The rotor carries three copper blades of a 480 V switch through 50°. Datum: its axis and the middle blade.

Blades are 3 x 16 mm, at 44 pitch, reaching 63 from the axis. Stationary contacts up to 11.4 wide grip each one at the axis and need room out to 14.5 from the axis. The bearings are 18.3 bores, split through the axis, in four walls 3 thick, their middles 22 and 61 to each side.

On the handle side a 3 mm steel cam turns on the same axis, its faces 74 and 77 from the datum. It pushes the rotor both ways through a notch that takes a driver 12 wide, between 20 and 30 from the axis. The notch leaves the cam 54° of free travel, and on opening its spring throws it against the driver with about 0.8 J.

Worst case is a welded contact: the cam then applies 17.7 N m. Blades must be insulated from each other and from the cam, and the part sits beside arcs. We build 3,000 a year.

Insulation, heat and torque in one part point to a glass-filled thermoset. I compression-mould SMC directly over the three blades, which saves fasteners and fixes their alignment.

The crossbar is 18 in diameter, and each blade is held in a block 24 x 28 at its root. Pockets 14 wide, drafted to 13.4 at the floor, leave the blade bare out to 14.5 for the stationary contacts; from there to 34 the resin grips it.

At the handle end an arm 28 x 6 carries a dog 12 wide, from 20 to 30 off the axis, reaching out to 77 so that it fills the cam's thickness.

The crossbar's far end is rounded by only 0.5, which leaves it 1.8 of full diameter in the last wall. Rounded by 8.5, it would be 12.6 in diameter at most there and have no bearing.

At 17.7 N m the dog takes 708 N, about 9 mm outside the middle of the arm, and twists it to about 23 MPa. The bridges past the pockets, 24 x 19.5, see about 9 MPa if the far blade welds, before the blade's slot is counted. At the slot only two strips of 3.6 x 19.5 are left, 19.6 apart. Each takes 17,700 / 19.6 = 903 N, which is 13 MPa on average and about 19 at the peak. The cheeks beside each pocket, 24 x 7, carry the same torque between crossbar and bridge as bending: 6 x 17,700 / (7 x 24²) = 26 MPa.

Blocks that reach only 24 from the axis and measure 23 along it would leave strips 9.5 deep, at about 38 MPa, and cheeks 4.5 thick, at 41. BMC breaks in tension at about 30 to 40 MPa, and a broken bridge would let the handle go to off with a contact still welded. So the blocks reach 34 and measure 28 along the axis, which leaves 1.5 to the nearest wall. With the cheeks at 26 and the arm at 23, that is still too near BMC's limit, so the compound is SMC, whose longer glass fibres bring it to about 60 MPa or more, 2.3 times what the cheeks see. The sheet must be laid in the mould so that its fibres run into the arm and through the narrow strips beside the blades. The part still needs a proof test, which must include the cam's blow, as these sums leave it out.

CAD program (CadQuery, mm):

```python
"""Rotor. Crossbar of SMC, moulded over the three blades; the dog on its arm stands in the cam's notch.
Z runs along the axis from the middle blade, with the handle toward -Z; X runs along the blades."""

import cadquery as cq

PLATE = 3
CENTRE = 20.5  # middle pole in the whole switch's frame, as are POLES and CAM_Y; here it lies at Z = 0
BAR_T = 3
POLE_PITCH = 44
DRAFT = 0.5
POLES = [CENTRE + POLE_PITCH * i for i in (1, 0, -1)]
BASE_HALF = 62.5
BLADE_W, BLADE_L, JOURNAL_D, YOKE, ROTOR_ARM, DOG = 16, 63, 18, (14.5, 34), (28, 6), (20, 30, 12)
BLADE_HOLE = 19.25  # from the axis
CAM_Y = 94.5


def make_blade():
    half = BLADE_W / 2
    return (
        cq.Workplane("XY")
        .moveTo(0, -half)
        .lineTo(BLADE_L, -half)
        .lineTo(BLADE_L, half)
        .lineTo(0, half)
        .threePointArc((-half, 0), (0, -half))
        .close()
        .moveTo(BLADE_HOLE, 0)  # the rotor's resin keys through it
        .circle(1.5)
        .extrude(BAR_T / 2, both=True)
        .edges("|Z and >X")
        .fillet(2)
    )


def rotor_pockets():
    """Room for the stationary contacts at the axis."""
    return (
        cq.Workplane("YZ")
        .workplane(offset=-20)
        .pushPoints([(0, CENTRE - y) for y in POLES])
        .rect(30, 14)
        .extrude(20 + YOKE[0], taper=DRAFT)
    )


bare = False

arm = (-BASE_HALF - 0.7, -BASE_HALF - 0.7 - ROTOR_ARM[1])
rotor = (
    cq.Workplane("XY", origin=(0, 0, arm[0] - 1))
    .circle(JOURNAL_D / 2)
    .extrude(2 * BASE_HALF + 1)
    .edges(">Z")
    .fillet(0.5)  # small, so that the last wall still bears it
)
for length, taper in ((YOKE[1], 1), (-JOURNAL_D / 2 - 0.5, 12)):
    rotor = rotor.union(
        cq.Workplane("YZ")
        .pushPoints([(0, CENTRE - y) for y in POLES])
        .rect(24, 28)
        .extrude(length, taper=taper)
    )
for length in (DOG[1], -JOURNAL_D / 2 - 1):
    rotor = rotor.union(
        cq.Workplane("YZ")
        .center(0, sum(arm) / 2)
        .rect(*ROTOR_ARM)
        .extrude(length, taper=DRAFT)
    )
dog = (CENTRE - CAM_Y - PLATE, arm[1] + 1)
rotor = rotor.union(
    cq.Workplane("YZ", origin=(DOG[0], 0, sum(dog) / 2))
    .rect(DOG[2], dog[1] - dog[0])
    .extrude(DOG[1] - DOG[0], taper=1)
)
rotor = rotor.cut(rotor_pockets())
if not bare:
    for y in POLES:
        rotor = rotor.cut(make_blade().translate((0, 0, CENTRE - y)))

result = rotor
```
